When a plug-in box is pushed onto a live busway outlet, its earth jaws must make contact before any live one. Design the fixed contact that they grip. Each outlet has two, so 6,000 are needed a year. Origin: the earth lug's upper face, under the middle of the jaw; x across, y along, z up.

- Lug: flat, 32 long, from x -16 to about 2, on a 3 mm flange. Two M5 screws come up through both at x -11.5, y ±8.
- Jaw: grips a blade 4 thick, at least 30 long, with 12 of flat height. Each leaf needs 5 of room beside the blade.
- Live blades: their tips are at z 15.
- Outlet: the contact stands in a cell from x -16.5 to 8, y ±20. The deck's top is at z 21.5, and nothing may stand above it.
- Earth fault: 12 kA for 1 s, shared by the two contacts.

The contact needs a tall blade for the jaw and, beside it, enough metal for two threads. Both fit in one profile, so the tab is a 32 mm slice of a 6101-T6 extrusion, drilled, tapped and tinned.

The blade is 4 thick and 20.5 high. It leads the live blades by 5.5 and still stays 1 below the deck's top. Bevels of 1.2 at its tip guide the jaw.

The foot is 9 wide and 8 high, which gives the M5 screws nearly 8 mm of thread in aluminium. The holes are countersunk to 5.5 at the sole, so no raised thread keeps it off the lug.

Between foot and blade lies a gully 5 wide for the jaw's outer leaf. Its floor is 2.5 thick, with a 0.4 radius in its corner, which leaves 20.5 - 1.2 - 2.5 - 0.4 = 16.4 of flat on that side.

That floor is the thinnest section, 2.5 x 32 = 80 mm². If half the fault current all crossed it, it would carry 6,000/80 = 75 A/mm² for the one second.

The part in FreeCAD (millimetres):

```python
"""Earth tab. A blade and a tapped foot on one sole, with a gully between them for the jaw's outer leaf"""

import FreeCAD as App
import Part
from FreeCAD import Vector

SIDES = (-1, 1)
EARTH_T = 2
TAB_T = 4
TAB_H = 19  # height of the live blades over their bars' top edges; the lug's upper face lies LUG_R + EARTH_T over the same level
TAB_LEAD = 1.2
EARTH_X = -14.5
EARTH_L = 32
EARTH_LEAD = 5.5  # over the live tabs
EARTH_SOLE = 2.5
LUG_R = EARTH_T
LUG_END_X = -30.5
BOND_X = -26
BOND_PITCH = 16
BOND_FOOT_H = 8
BOND_D = 5
BOND_MOUTH = 5.5
ROOT_R = 0.4

heel, screws = LUG_END_X - EARTH_X, BOND_X - EARTH_X
toe = 2 * screws - heel
tip = TAB_H + EARTH_LEAD - LUG_R - EARTH_T

section = [
    (heel, 0),
    (TAB_T / 2, 0),
    (TAB_T / 2, tip - TAB_LEAD),
    (TAB_T / 2 - TAB_LEAD, tip),
    (-TAB_T / 2 + TAB_LEAD, tip),
    (-TAB_T / 2, tip - TAB_LEAD),
    (-TAB_T / 2, EARTH_SOLE),
    (toe, EARTH_SOLE),
    (toe, BOND_FOOT_H),
    (heel, BOND_FOOT_H),
]
points = [Vector(x, -EARTH_L / 2, z) for x, z in section]
tab = Part.Face(Part.makePolygon(points + points[:1])).extrude(Vector(0, EARTH_L, 0))

# every long edge of the sole, the foot and the gully
long_edges = [
    e for e in tab.Edges
    if e.BoundBox.YLength > EARTH_L / 2 and e.CenterOfMass.z < BOND_FOOT_H + 0.01
]
tab = tab.makeFillet(ROOT_R, long_edges)

# screw holes, countersunk from below at 90 degrees
for side in SIDES:
    mouth = Vector(screws, side * BOND_PITCH / 2, 0)
    tab = tab.cut(Part.makeCylinder(BOND_D / 2, BOND_FOOT_H, mouth))
    tab = tab.cut(Part.makeCone(BOND_MOUTH / 2, BOND_D / 2, (BOND_MOUTH - BOND_D) / 2, mouth))

result = tab
Part.show(result)
```
